One phase of a three-phase motor sits on eight teeth of a 24-tooth core: numbers 22, 23, 0 and 1, and the opposite four, 10 to 13, with neighbours wound in opposite hands. Insulated teeth are 3.5 mm wide, straight from 22.8 mm off-axis to their crowns at 29.35 mm, and 15.35 mm long, of which 0.15 mm at each end is insulation on the core's face; slot mouths are 1.4 mm clear. Angles run from tooth 0 and heights from the core's front face. The ends must come up at a radius of 23.5 mm, at 21° and 157°, through a board whose top is at 5.3 mm; resin fills up to 4.5 mm. The taped hub is 40.1 mm across, and the other phases' wires already take the way round it up to a height of 2.9 mm. Each tooth links 70 µWb, 13 cycles a turn. At 2,500 rpm the drive offers 13.9 V peak and 8.2 A rms. Yearly need: 2,000.

The slot mouth limits the wire: 1.0 mm copper, 1.1 mm over its enamel, passes 1.4 mm. One layer at 1.15 mm pitch takes six turns, from 22.9 to 28.65 mm off the axis. A seventh would stand at 29.8 mm, inside the crown. Eight coils in series then give 0.96 x 48 x 13 x 70 µWb x 262 rad/s = 11 V, which leaves room under 13.9 V for resistance and inductance.

The whole phase is one length of wire, so there are no joints between coils to bury in resin. Each coil runs from root to crown, and a link leads back over its end turns to the next root. The crossover between the two groups goes round the hub at a height of 3.5 mm, just above the two wires already there and still under the resin. Both ends step across to their holes and stand 0.6 mm proud of the board for soldering.

The part in CadQuery (millimetres):

```python
"""Winding U."""

import math
import cadquery as cq

TEETH = 24
TOOTH_PITCH = 360 / TEETH
SHEET, SHEETS = 0.35, 43
STACK = SHEET * SHEETS  # pressed and bonded to within 0.3 of this, with a sheet more or less as gauge and varnish ask
TOOTH_W = 3.2
COAT_T = 0.15
WIRE_D, WIRE_BEND_R = 1.1, 1.1
TURNS, TURN_PITCH, FIRST_TURN_X = 6, 1.15, 22.9
LEG_Y = TOOTH_W / 2 + COAT_T + WIRE_D / 2
END_TURN_R = math.hypot(LEG_Y, TURN_PITCH / 2)  # of the front turns, which step on by one pitch
LINK_Z = 3.5
JOG_L = 2.4  # the shortest step of a lead toward its pad, from corner to corner
COILS = [(0, 1), (-1, -1), (-2, 1), (-3, -1), (-12, -1), (-13, 1), (-14, -1), (-15, 1)]  # teeth from the first, hand
PHASES = {"U": (1, -1), "V": (5, 1), "W": (9, -1)}  # first tooth, hand
NEAR_LINK_Z = 3.6  # a link to the near side of the next tooth passes over its own coil's lead
FAR_LINK_R = 21.8  # one to the far side turns in here, to cross that tooth's root
LANE_R, LANE_CHORDS = 20.8, 12  # the crossovers between two groups of coils lie round the taped hub, clear of the teeth that are still bare
LANES = {"W": 1.2, "V": 2.35, "U": LINK_Z}  # their levels, in the order of winding
POT_FRONT = 4.5
BOARD_T = 0.8
BOARD_TOP = POT_FRONT + BOARD_T
PAD_R = 23.5
TERMINAL_ANGLES, STAR_ANGLES = {"U": 21, "V": 75, "W": 140}, {"U": 157, "V": 212, "W": 270}
LEAD_PROUD = 0.6


def polar(radius, angle, z=0):
    return cq.Vector(radius * math.cos(math.radians(angle)), radius * math.sin(math.radians(angle)), z)


def at_level(point, z):
    return cq.Vector(point.x, point.y, z)


def coil_places():
    """Every coil is wound from the root to the crown: low in a slot, no wire passes between two finished turns."""
    return [FIRST_TURN_X + k * TURN_PITCH for k in range(TURNS)]


def coil_legs(tooth, hand):
    """Where one coil's twelve legs cross the stack's front face, in the order of winding: down one side, up the other."""
    angle = tooth * TOOTH_PITCH
    return [polar(x, angle) + polar(side * LEG_Y, angle + 90) for x in coil_places() for side in (hand, -hand)]


def end_turns(legs):
    """The half circles from leg to leg, in turn behind and in front of the stack; a bend is (start, middle, end)."""
    bends = []
    for k, (leg, following) in enumerate(zip(legs, legs[1:])):
        z, way = (0, 1) if k % 2 else (-STACK, -1)
        crest = at_level((leg + following) * 0.5, z + way * (following - leg).Length / 2)
        bends.append((at_level(leg, z), crest, at_level(following, z)))
    return bends


def corner_bends(corners):
    """The bend at each inner corner of a free run of wire."""
    bends = []
    for before, corner, after in zip(corners, corners[1:], corners[2:]):
        way_in, way_out = (corner - before).normalized(), (after - corner).normalized()
        half = way_in.getAngle(way_out) / 2
        middle = corner + (way_out - way_in).normalized() * (WIRE_BEND_R * (1 / math.cos(half) - 1))
        setback = WIRE_BEND_R * math.tan(half)
        bends.append((corner - way_in * setback, middle, corner + way_out * setback))
    return bends


def link(start, end, slot_angle, hand):
    """From a finished coil's crown over its end turns to the root of its neighbour, and across that root if the neighbour begins on its far side."""
    way = [polar(FAR_LINK_R, slot_angle, END_TURN_R), at_level(end, END_TURN_R)] if hand > 0 else [at_level(end, NEAR_LINK_Z)]
    return [start, at_level(start, LINK_Z), *way, end]


def crossover(start, end, slot_angle, level):
    """From one group's last crown over that coil to the hub, and clockwise round it to the opposite group."""
    step = (slot_angle - math.degrees(math.atan2(end.y, end.x))) % 360 / LANE_CHORDS
    lane = [polar(LANE_R, slot_angle - k * step, level if k else LINK_Z) for k in range(LANE_CHORDS + 1)]
    return [start, at_level(start, LINK_Z), *lane, at_level(end, level), end]


def lead(leg, angle):
    """From a coil's leg across to its pad, and up through the board; a short step is taken on a slant."""
    slant = math.sqrt(max(JOG_L**2 - (polar(PAD_R, angle) - leg).Length ** 2, 0))
    return [leg, at_level(leg, LINK_Z - slant), polar(PAD_R, angle, LINK_Z), polar(PAD_R, angle, BOARD_TOP + LEAD_PROUD)]


def phase_layout(phase):
    """A phase's eight coils, and the nine free runs of wire before, between and after them."""
    first, hand = PHASES[phase]
    coils = [coil_legs(first + tooth, hand * way) for tooth, way in COILS]
    between = []
    for k, (tooth, way) in enumerate(COILS[:-1], 1):
        start, end, slot_angle = coils[k - 1][-1], coils[k][0], (first + tooth - 0.5) * TOOTH_PITCH
        between.append(crossover(start, end, slot_angle, LANES[phase]) if k == len(COILS) // 2 else link(start, end, slot_angle, hand * way))
    return coils, [lead(coils[0][0], TERMINAL_ANGLES[phase])[::-1], *between, lead(coils[-1][-1], STAR_ANGLES[phase])]


def winding_path(phase):
    """The whole wire from its terminal to the star point: start, bends, end."""
    coils, runs = phase_layout(phase)
    bends = corner_bends(runs[0])
    for coil, run in zip(coils, runs[1:]):
        bends += end_turns(coil) + corner_bends(run)
    return runs[0][0], bends, runs[-1][-1]


def bent_wire(start, bends, end):
    edges = []
    here = start
    for bend in bends:
        edges += [cq.Edge.makeLine(here, bend[0]), cq.Edge.makeThreePointArc(*bend)]
        here = bend[-1]
    edges.append(cq.Edge.makeLine(here, end))
    path = cq.Wire.assembleEdges(edges)
    section = cq.Plane(origin=start, normal=bends[0][0] - start)
    return cq.Workplane(section).circle(WIRE_D / 2).sweep(path, clean=False)


result = bent_wire(*winding_path("U"))
```
